The upwind half of a generator's rotor carries magnets on its back and closes their magnetic circuit. Angles start at one spacer.

- Magnets: 24, 80 x 40 x 20 mm, at radius 230 mm, facing a like set across 26 mm. The sets attract with about 20 kN.
- Nine spacers, 24 mm across, M12, on 636 mm, tie it to the rear plate.
- Magnet frame on the back: three M5 on 566 mm, from 41°.
- Turning cover on the front: nine M6 on 552 mm, from 20°.
- A still wheel, 335 mm across, passes through the middle.
- Rain running down a still dome must not get in. The dome's lip, radius 177 to 180 mm, reaches 3 mm behind the front face.
- Fitters must lower the disc gently against the pull; the stator between is 606 mm across.
- Outdoors, 20 years; 300 a year.

The disc must lead flux from pole to pole, so it is steel. With magnets of 1.2 T the gap sees 1.2 x 40 / 66 = 0.73 T. Half a pole's 20 mm then crowds into 15 mm of steel at about 1 T, well short of saturation.

It is laser cut from S355 and faced flat on both sides. Bare, it would rust outdoors, so it is then hot-dip galvanised, and its threads are cut after that. The 660 mm outside just covers the spacers, and the 339 mm bore clears the still wheel by 2 mm.

A groove 5 mm deep in the front face takes the dome's lip with 2 mm of air all round. Its outer flank slopes outward, so the turning disc flings the water out.

Let go near the rear plate, the disc would slam on the stator. Three M12 threads midway between spacers take jacking screws, which pass 9 mm outside the stator, bear on the rear plate and let the disc down. Each carries up to 20 / 3 = 6.7 kN.

CAD program (FreeCAD, mm):

```python
"""Front magnet disc. Its back lies at z = 0, and its first spacer stands at 11.5 degrees: take that off for the brief's angles."""

import math

import FreeCAD as App
import Part
from FreeCAD import Vector

COVER_WALL = 3
DISC_D = 660
FRONT_DISC_T = 15
FRONT_DISC_BORE = 339
CAGE_PCD = 566
CAGE_SCREWS = 3
CAGE_START = 52.5
SPACERS = 9
SPACER_PCD = 636
SPACER_START = 11.5
DOME_LIP_R, GUTTER_DEPTH, GUTTER_SLOPE, GUTTER_PLAY = 180, 5, 4, 2  # the dome's lip dips into a gutter in the front disc, which flings the rain off
DRUM_PCD = 552
CLEAR = {5: 5.5, 6: 6.6, 8: 9, 10: 11, 12: 13.5, 16: 17.5, 20: 22, 24: 26, 30: 33}
GUTTER_IN, GUTTER_OUT, GUTTER_FLOOR = DOME_LIP_R - COVER_WALL - GUTTER_PLAY, DOME_LIP_R + GUTTER_PLAY, FRONT_DISC_T - GUTTER_DEPTH
GUTTER = [(GUTTER_IN, FRONT_DISC_T + 1), (GUTTER_IN, GUTTER_FLOOR), (GUTTER_OUT, GUTTER_FLOOR), (GUTTER_OUT + GUTTER_SLOPE, FRONT_DISC_T + 1)]


def around(count, radius=0, z=0, start=0):
    """Places spaced evenly about z."""
    angles = [math.radians(start + 360 * k / count) for k in range(count)]
    return [Vector(radius * math.cos(a), radius * math.sin(a), z) for a in angles]


def half_section(points):
    """Half the section of a round piece, as (radius, z)."""
    corners = [Vector(r, 0, z) for r, z in points]
    return Part.Face(Part.makePolygon(corners + corners[:1]))


def ring(outside, bore, height):
    disc = Part.makeCylinder(outside / 2, height)
    return disc.cut(Part.makeCylinder(bore / 2, height + 2, Vector(0, 0, -1)))


def drills(places, radius):
    """Cylinders that cut holes through the disc."""
    return [Part.makeCylinder(radius, FRONT_DISC_T + 2, place - Vector(0, 0, 1)) for place in places]


SPACER_HOLES = around(SPACERS, SPACER_PCD / 2, start=SPACER_START)
DRUM_HOLES = around(SPACERS, DRUM_PCD / 2, start=SPACER_START + 180 / SPACERS)
JACK_HOLES = around(3, SPACER_PCD / 2, start=SPACER_START + 60)
CAGE_HOLES = around(CAGE_SCREWS, CAGE_PCD / 2, start=CAGE_START)

part = ring(DISC_D, FRONT_DISC_BORE, FRONT_DISC_T)
part = part.cut(half_section(GUTTER).revolve(Vector(0, 0, 0), Vector(0, 0, 1), 360))
part = part.cut(drills(SPACER_HOLES, CLEAR[12] / 2))
part = part.cut(drills(DRUM_HOLES, 6 / 2))  # M6
part = part.cut(drills(CAGE_HOLES, 5 / 2))  # M5
part = part.cut(drills(JACK_HOLES, 12 / 2))  # M12: jacking screws pass the stator's rim, bear on the rear plate and lower the disc against the magnets' pull

result = part
Part.show(result)
```
